- Closes the top of an open-bottomed sonar well inside a boat, and carries the sonar head.
- Datum: the well's centre, x forward and y to port. The opening is 200 x 160 mm, in a plastic rim 250 x 210 mm.
- A foam seal in the rim needs a flat face above it.
- The rim has eight M5 threads: at the corners and side middles of a 232 x 192 mm rectangle.
- Two 6 mm dowels stand 12 mm up from it, at (55, 96) and (-80, -96). They must return the head to its calibrated place.
- Two hangers below are held at (±24, ±22) by M6 screws.
- A cable feed-through at (75, -55) and a vent hose tail at (75, 55) have M16 x 1.5 threads.
- Load: 8 kg, with 2 g snatches. Sea water below. 10 a year.

The head's angle depends on this plate, so it must stay flat, locate exactly and not suffer from sea water. Acetal takes up little water and cuts clean threads, and the shape is a flat outline to rout.

At 15 mm thick, the head's 78 N bends it by about 0.06 mm over the 192 mm between screws. A 2 g snatch gives under 1 MPa. The thickness also holds the full M16 threads and covers the dowels.

One dowel gets a 6.1 mm hole. The other gets a slot 2 mm longer, pointing at the first, so lid and rim can grow differently without binding. With the dowels 235 mm apart, 0.1 mm of play at each allows about 0.02 degrees of turn either way. Their uneven places let the lid go on only one way round.

The underside is left plain for the seal. The rim's screws pass through 6 mm holes, so the dowels alone do the locating.

The model, in FreeCAD:

```python
"""Well lid."""

import math
import FreeCAD as App
import Part
from FreeCAD import Vector

SIDES = (-1, 1)  # starboard, port
CLEAR = {3: 3.4, 4: 4.5, 5: 5.5, 6: 6.6, 8: 9}  # clearance holes


def grid(x, y, dx, dy):
    return [(x + a * dx / 2, y + b * dy / 2) for a in SIDES for b in SIDES]


GLAND_D = 16  # M16 x 1.5, EN 62444
WELL = (200, 160, 310)
WELL_RIM = 25
WELL_LID_T = 15
WELL_SCREWS = [(a * (WELL[0] / 2 + 16), b * (WELL[1] / 2 + 16)) for a in (-1, 0, 1) for b in (-1, 0, 1) if a or b]
WELL_DOWELS = [(55, 96), (-80, -96)]
DOWEL_HOLE = 6.1
DOWEL_SLOT = 2  # the lid has a hole for one dowel and a slot for the other
HANGER_TOP = grid(0, 0, 48, 44)
SONAR_LEAD, WELL_BLEED = [(75, s * 55) for s in SIDES]  # the lead unplugs at the lid, and a vent line lets the sea rise in the well and cover the head


def well_top(thickness):
    length, width = WELL[0] + 2 * WELL_RIM, WELL[1] + 2 * WELL_RIM
    plate = Part.makeBox(length, width, thickness, Vector(-length / 2, -width / 2, 0))
    corners = [e for e in plate.Edges if abs(e.CenterOfMass.z - thickness / 2) < 1e-6]
    return plate.makeFillet(10, corners)


def slot(centres, width, thickness):
    """A slot along x, centred on the origin."""
    c, r = centres / 2, width / 2
    wire = Part.Wire([
        Part.LineSegment(Vector(-c, -r, 0), Vector(c, -r, 0)).toShape(),
        Part.Arc(Vector(c, -r, 0), Vector(c + r, 0, 0), Vector(c, r, 0)).toShape(),
        Part.LineSegment(Vector(c, r, 0), Vector(-c, r, 0)).toShape(),
        Part.Arc(Vector(-c, r, 0), Vector(-c - r, 0, 0), Vector(-c, -r, 0)).toShape(),
    ])
    return Part.Face(wire).extrude(Vector(0, 0, thickness))


way = Vector(*WELL_DOWELS[0], 0) - Vector(*WELL_DOWELS[1], 0)
dowel_slot = slot(DOWEL_SLOT, DOWEL_HOLE, WELL_LID_T)
dowel_slot.Placement = App.Placement(
    Vector(*WELL_DOWELS[1], 0),
    App.Rotation(Vector(0, 0, 1), math.degrees(math.atan2(way.y, way.x))),
)

cutters = [dowel_slot]
for places, d in [(WELL_SCREWS, 6), (WELL_DOWELS[:1], DOWEL_HOLE), (HANGER_TOP, CLEAR[6]), ([SONAR_LEAD, WELL_BLEED], GLAND_D)]:
    for x, y in places:
        cutters.append(Part.makeCylinder(d / 2, WELL_LID_T, Vector(x, y, 0)))

result = well_top(WELL_LID_T).cut(cutters)
Part.show(result)
```
